Hire grippers need an identity plate that outlasts solvent cleaning and rough handling. Positions are from the plate's centre.

- It lies flat on an aluminium wall 19.8 mm high and 73 mm long.
- Two No. 2 drive screws hold it, at ±16.6 mm along the centre line. Their shanks are 2.5 mm, their heads 3.9 mm, and they are 4.8 mm long under the head.
- A field of 25 x 15 mm between the heads must stay clear for the owner's number.
- No sharp corners, and nothing above or below the wall's edges.
- Oil mist, solvent, 5 to 50 °C.
- 800 a year.

Solvent rules out a glued label, so this is a metal plate under two driven screws. It is laser-cut from 0.5 mm aluminium 5052 and clear anodised. Being that thin, it leaves 4.3 mm of each screw to hold in the wall.

The plate is 38.5 x 19.5 mm, which keeps it 0.15 mm inside the wall's top and underside. Between the screw heads 33.2 - 3.9 = 29.3 mm stays clear, more than the owner's number needs. The corners have a 2.5 mm radius, so they do not catch gloves or cloths.

The holes are 2.8 mm, 0.3 mm over the shanks, to take up small errors in the wall's holes. The 3.9 mm heads still cover them.

The model, in OpenSCAD:

```openscad
// Nameplate.

$fn = 96;

plate_l = 38.5;
plate_h = 19.5;
plate_t = 0.5;
plate_r = 2.5;
tack_pitch = 33.2;
plate_hole_d = 2.8;

module plate() {
    linear_extrude(plate_t)
        difference() {
            offset(r = plate_r)
                square([plate_l - 2 * plate_r, plate_h - 2 * plate_r], center = true);
            for (x = [-tack_pitch / 2, tack_pitch / 2])
                translate([x, 0])
                    circle(d = plate_hole_d);
        }
}

plate();
```
